A crane girder has to bolt to the side of its end carriage, and come off again for transport. The carriage is a closed steel tube, 280 mm high, with 12 mm walls and outside corners of 24 mm radius, so nobody can reach a nut inside.

The girder ends in a plate 240 mm wide and 20 mm thick. It has eight 22 mm holes for M20 bolts, in two columns 140 mm apart and four rows 55 mm apart. The middle of that pattern lies 7 mm below the tube's mid-height. Design what goes between plate and tube. Each joint carries up to 37 kN downward. Make 80 a year. The machine works indoors, in wet cement dust.

With no access behind, the threads must be in the piece itself. The tube's 12 mm wall is too thin for M20, so I weld on a pad 25 mm thick and tap it right through. A bolt can engage 20 mm, one diameter, and still stop 5 mm short of the wall.

The eight holes repeat the girder's pattern, 140 × 55 mm. Each bolt's share of the shear is 37 / 8 = 4.6 kN, little for an M20.

The pad is 240 mm wide, like the girder's plate. At 224 mm high it lies on the flat of the tube, except for about 3 mm at its lower edge, where the corner has hardly begun to curve. Corners of 10 mm radius let the weld run round. It is laser-cut from S355 plate, drilled and tapped, and painted with masked threads.

The model, in build123d:

```python
"""Carriage joint pad."""

from build123d import *

GIRDER_W = 240
JOINT_PAD_T = 25
JOINT_BOLTS = (140, 55, 2, 4)


def grid(dx, dy, nx=2, ny=2):
    return [((i - (nx - 1) / 2) * dx, (j - (ny - 1) / 2) * dy) for i in range(nx) for j in range(ny)]


w = GIRDER_W
h = 224
t = JOINT_PAD_T
points = grid(*JOINT_BOLTS)
d = 20
r = 10

with BuildPart() as part:
    with BuildSketch():
        RectangleRounded(w, h, r) if r else Rectangle(w, h)
        if points:
            with Locations(*points):
                Circle(d / 2, mode=Mode.SUBTRACT)
    extrude(amount=t)

result = part.part
```
